Design the turning table of a hand-set rotary stage, with the spindle that carries it. Heights are from the stage's base, in mm.
- Fixtures: 40 spigot, 4 long, with a central M8; or two M5, 90 apart. Top below z 80.
- Bench screws' counterbores, 11 across, 57.5 from the axis, must stay open from above.
- Housing top z 54. Degrees are read against a line at z 53.5.
- Bearing inner ring: bore 40, outside 49, z 41 to 51, clamped from below by the wheel's hub.
- Worm wheel: bore 22 H7, fitted from below, z 19.5 to 41; key 6x6x14 centred at z 29; four M4 on a 32 circle at 45°, tips at z 47.
- Clamp jaws: 22 H7, z 7.5 to 18.5. Cover at z 5.3.

Loads at the top: 500 N down or sideways, 200 N up; 5 Nm. 300 a year.

Table and spindle are one piece of C45, so no joint can shift between the scale and the wheel's seat. The spindle is turned first and then holds the piece while top and recess are cut. Seats and top are ground, and the piece is nickel-plated with spindle and recess masked: 0.01 mm of nickel a side would bring the wheel's seat to 22.015 mm, and the wheel's bore may be only 22.000 mm.

The diameter is boxed in: M5 holes at 45 mm radius need some edge, and the counterbores begin at 52 mm. At 100 mm the holes keep 2.5 mm of wall and the counterbores 2 mm of clearance. The underside runs at z 54.5, 0.5 mm above the housing.

A 46 mm shoulder rests on the bearing ring. The spindle's lower shoulder is at z 41.5, 0.5 mm above the hub, so the M4 screws squeeze the ring and nothing else.

The wheel has to slide over the clamp's drum to reach its seat. The drum is therefore 21.98 mm and the seat 21.995 mm.

The rim carries 360 engraved lines, every tenth one long.

CAD program (build123d, mm):

```python
"""Platter."""

from math import cos, radians, sin
from build123d import *

def hole_circle(radius, count, start):
    angles = [radians(start + 360 * k / count) for k in range(count)]
    return [(radius * cos(a), radius * sin(a)) for a in angles]


EDGE = 0.5  # chamfer on turned edges
HEIGHT = 54
ROLLER_BORE = 40
ROLLER_W = 10
ROLLER_Z = 41
ROLLER_SHOULDER_D = 46
ROLLER_TOP = ROLLER_Z + ROLLER_W
SEAT_D = 22
M4 = 4
M4_DEPTH = 7
WHEEL_SCREWS = hole_circle(16, 4, 45)
KEY_W = 6
KEY_LENGTH = 14
KEY_IN_SHAFT = 3.5
KEY_Z = 29
PLATTER_D, TOP, RIM_Z = 100, 70, HEIGHT + 0.5
RECESS_D, RECESS_DEPTH = 40, 5  # H7, centres the load
CENTRE_D, FIXING_D, FIXING_SINK_D, FIXING_R = 8, 5, 6, 45  # M8 in the middle, two M5 near the rim
CENTRE_DEPTH, FIXING_DEPTH = 16, 9
FIXINGS = [(-FIXING_R, 0), (FIXING_R, 0)]
SPINDLE_END, SEAT_START, SHOULDER = 7, 19, ROLLER_Z + 0.5
DRUM_FIT, SEAT_FIT = SEAT_D - 0.02, SEAT_D - 0.005  # ground; in the open clamp collar, and in the wheel
SPINDLE = [(DRUM_FIT - 2 * EDGE, SPINDLE_END), (DRUM_FIT, SPINDLE_END + EDGE), (DRUM_FIT, SEAT_START),
           (SEAT_FIT, SEAT_START + EDGE), (SEAT_FIT, SHOULDER), (ROLLER_BORE - 2 * EDGE, SHOULDER),
           (ROLLER_BORE, SHOULDER + EDGE), (ROLLER_BORE, ROLLER_TOP), (ROLLER_SHOULDER_D, ROLLER_TOP),
           (ROLLER_SHOULDER_D, RIM_Z), (PLATTER_D, RIM_Z)]
RIM = [(PLATTER_D, TOP - EDGE), (PLATTER_D - 2 * EDGE, TOP)]
TICK_DEPTH = 0.15
RIM_SCALE = (360, 10, 4.5, 6.5)  # one degree a line; its numerals, 0 to 350, are left off


def half_section(outline):
    """The face between the z axis and an outline of (diameter, z)."""
    with BuildSketch(Plane.XZ) as section:
        Polygon((0, outline[0][1]), *[(d / 2, z) for d, z in outline], (0, outline[-1][1]), align=None)
    return section.sketch


def scale_lines(scale):
    """The angle and the length of each line of a scale."""
    count, every, short, long = scale
    return [(360 * k / count, short if k % every else long) for k in range(count)]


def scale_grooves(diameter, z, scale):
    """The grooves of a scale that runs up a cylinder from its edge at z."""
    root, wide = diameter / 2 - TICK_DEPTH, 2 * TICK_DEPTH
    with BuildSketch(Plane.XY.offset(z)) as vee:
        Polygon((root, 0), (root + wide, -wide), (root + wide, wide), align=None)
    return [Rot(Z=angle) * Solid.extrude(vee.sketch.face(), (0, 0, length)) for angle, length in scale_lines(scale)]


with BuildPart() as platter:
    revolve(half_section(SPINDLE + RIM), Axis.Z)
    # threads and keyseat for the wheel
    with Locations((0, 0, SHOULDER)), Locations(*WHEEL_SCREWS):
        Hole(M4 / 2, M4_DEPTH)
    with BuildSketch(Plane.YZ.offset(SEAT_D / 2)):
        with Locations((0, KEY_Z)):
            SlotOverall(KEY_LENGTH, KEY_W, rotation=90)
    extrude(amount=-KEY_IN_SHAFT, mode=Mode.SUBTRACT)
    # centring recess, threads for the load, degree scale
    with Locations((0, 0, TOP)):
        CounterBoreHole(CENTRE_D / 2, RECESS_D / 2, RECESS_DEPTH, RECESS_DEPTH + CENTRE_DEPTH)
        with Locations(*FIXINGS):
            CounterSinkHole(FIXING_D / 2, FIXING_SINK_D / 2, FIXING_DEPTH, 90)
    add(scale_grooves(PLATTER_D, RIM_Z, RIM_SCALE), mode=Mode.SUBTRACT)

result = platter.part
```
